A shockwave handpiece hangs beside a robot's tool. We need its outer shell, which joins it to the robot's arm bar but must not touch the vibrating core inside. Yearly need: 300.

Datum: handpiece axis, z downward from the underside of the core's visible band, x to the right as seen from the arm bar toward the axis.

- Core: 32 mm body, 36 mm at the top down to z 2.8. A collar's face lies at z 82.3. Keep 0.8 mm from band and collar.
- Silicone sleeves, 32 × 40 × 12 mm, at z 2.8 to 14.8 and 68.8 to 80.8, carry the core. Squeeze them by 0.4.
- Arm bar: 26 wide, 30 high, centred at z 24.8, its end 31 mm from the axis. M4 screws 10 mm above and below its centre stand 7 mm out of it.
- Facing that end, the core carries a 9 mm hose fitting (x −7.5), a 7 mm wire seal (x 7.5) and a 4 mm stud (x 8, 10 mm below centre), all fitted through the shell. The stud keeps the core from turning in the shell, and stands 0.8 mm clear at rest.
- A round cup, 88 mm across, has its axis 90 mm away.

The tip carries 70 N along the axis.

The shell swells from 44 to 60 mm, has a side neck, and is hollowed from three directions. For 300 a year I sinter it in PA12, then fill and paint it, and no mould has to part round the neck.

It is 80.7 mm long, which leaves 0.8 mm at each end. The 36 mm bore stays 2 mm off the core. The seats at both ends are 39.6 mm, so the 40 mm sleeves go in tight; only they touch the core.

The neck is 36 × 40 mm and encloses the bar in a socket with 0.2 mm of play and 4.8 mm walls, 2.2 mm at the corners. Its end is hollowed to 88.6 mm to follow the cup. The 70 N acts 31 mm from the bar's end: 2,170 / 20 = 109 N on one screw. Holes of 5 mm, 9 deep, take brass inserts for that. The fitting, seal and stud pass through holes of 11, 8 and 5.6 mm without contact; only when the core is turned does the stud meet its hole, and stop it.

The model, in CadQuery:

```python
"""Grip. The handpiece's white shell, with the neck that meets the cup. It is bolted to the arm bar, and carries the core in two damping sleeves. Here z points up, the brief's z 0 lies at -70.2, and the neck points to -y."""

import cadquery as cq

LEAD_IN = 0.5
HUB_D = 88
PIECE_OFFSET, NECK_Z, NECK, NECK_BLEND = 90, -95, (36, 40, 11), 3.5  # from the cup's axis to the handpiece's; the z of the neck's middle; its width, height and corner; its blend into the shell
ARM_W = 26
ARM_H = 30
ARM_END = 59
ARM_PLAY = 0.2
ARM_SCREW_Z = 10
ARM_INSERT = 8
AIR_X = -7.5
WIRES_X = 7.5
TURN_STOP = (8, -10)
GRIP_TOP = -71
NUT_TOP = -152.5
FLOAT_GAP = 0.8
GRIP_BOTTOM = NUT_TOP + FLOAT_GAP
GRIP_OUTLINE = ((22, GRIP_TOP), (23, -87), (26.5, -110), (29.5, -133), (30, GRIP_BOTTOM))
SLEEVE_D, SLEEVE_LENGTH, SLEEVE_SQUEEZE, SLEEVES_TOP, SLEEVES_BOTTOM, GRIP_BORE = 40, 12, 0.4, -73, -151, 36  # the two damping sleeves


def disc(d, z0, z1, y=0):
    return cq.Workplane("XY", origin=(0, y, min(z0, z1))).circle(d / 2).extrude(abs(z1 - z0))


floor, seat = ARM_END - PIECE_OFFSET, SLEEVE_LENGTH - SLEEVE_SQUEEZE

neck = (
    cq.Workplane("XZ", origin=(0, 0, NECK_Z))
    .rect(NECK[0], NECK[1])
    .extrude(PIECE_OFFSET - 30)
    .edges("|Y")
    .fillet(NECK[2])
)

grip = (
    cq.Workplane("XZ")
    .moveTo(*GRIP_OUTLINE[0])
    .spline(GRIP_OUTLINE[1:], includeCurrent=True)
    .lineTo(0, GRIP_BOTTOM)
    .lineTo(0, GRIP_TOP)
    .close()
    .revolve(360, (0, 0, 0), (0, 1, 0))
    .union(neck)
    # the seam between neck and shell
    .edges()
    .filter(lambda e: -30 < e.Center().y < -1)
    .fillet(NECK_BLEND)
    .cut(disc(HUB_D + 0.6, GRIP_BOTTOM, GRIP_TOP, y=-PIECE_OFFSET))
    .cut(disc(GRIP_BORE, GRIP_BOTTOM, GRIP_TOP))
)

# sleeve seats
grip = (
    grip.faces(">Z")
    .workplane(origin=(0, 0, GRIP_TOP))
    .cskHole(SLEEVE_D - SLEEVE_SQUEEZE, SLEEVE_D + 2 * LEAD_IN, 90, GRIP_TOP - SLEEVES_TOP + seat)
    .faces("<Z")
    .workplane(origin=(0, 0, GRIP_BOTTOM))
    .cskHole(SLEEVE_D - SLEEVE_SQUEEZE, SLEEVE_D + 2 * LEAD_IN, 90, SLEEVES_BOTTOM - GRIP_BOTTOM + seat)
)

# arm socket, with the holes in its floor
grip = (
    grip.copyWorkplane(cq.Workplane("XZ", origin=(0, floor, NECK_Z)))
    .rect(ARM_W + 2 * ARM_PLAY, ARM_H + 2 * ARM_PLAY)
    .cutBlind(ARM_END)
    .pushPoints([(0, -ARM_SCREW_Z), (0, ARM_SCREW_Z)])
    .hole(5, ARM_INSERT + 1)
)
for at, d in (((AIR_X, 0), 11), ((WIRES_X, 0), 8), (TURN_STOP, 4 + 2 * FLOAT_GAP)):  # clear of fitting, wire seal and stud
    grip = grip.pushPoints([at]).hole(d, -floor)

result = grip
```
